Under the drone hang two level bars that sensor heads clamp onto; design one of them. The heads' clamps are made for 12 mm round bar. Each bar rests in two rubber grommets with a 12 mm bore, whose lips lie between 60 and 66 mm from the bar's middle, one at each end. It must not slide out lengthwise, whichever way the aircraft tilts. The two bars share a 5 kg head, and a hard landing triples its weight. Leave some bar free outside the grommets for clamps as well. They get wet and are handled often. 100 a year.

The clamps fix the outside at 12 mm, so the choice left is the wall. A tripled 5 kg is 147 N, or 74 N a rail. At mid-span between grommets that is 74 × 126 / 4 = 2.3 N m. Tube with a 1 mm wall has 88 mm³ and so sees 26 MPa, a tenth of what 6061-T6 bears. Solid bar would only add weight.

The rail is sawn to 200 mm, which leaves 34 mm beyond each grommet for clamps, and anodised against wet hands and weather.

Two 3 mm cross holes, 58.5 mm either side of the middle, take spring pins. Each pin touches the inner lip of its grommet, so one stops the rail in each direction. The holes go through level, at mid-height, where bending under the load is least.

The part in build123d (millimetres):

```python
"""Payload rail."""

from build123d import *

PIN_D = 3
RAIL_D = 12
RAIL_WALL = 1
RAIL_L = 200
HANGER_T = 2
HANGER_SCREW = 12
HANGER_Y = 52
GROMMET_LIP = 2
RAIL_PIN_Y = HANGER_Y + HANGER_SCREW - HANGER_T - GROMMET_LIP - PIN_D / 2  # a pin behind each grommet stops the rail


def tube(d, wall, start, end, plane=Plane.YZ):
    with BuildPart() as length:
        with BuildSketch(plane.offset(start)):
            Circle(d / 2)
            Circle(d / 2 - wall, mode=Mode.SUBTRACT)
        extrude(amount=end - start)
    return length.part


with BuildPart() as rail:
    add(tube(RAIL_D, RAIL_WALL, -RAIL_L / 2, RAIL_L / 2))
    with GridLocations(2 * RAIL_PIN_Y, 0, 2, 1):
        Cylinder(PIN_D / 2, 2 * RAIL_D, rotation=(90, 0, 0), mode=Mode.SUBTRACT)

result = rail.part
```
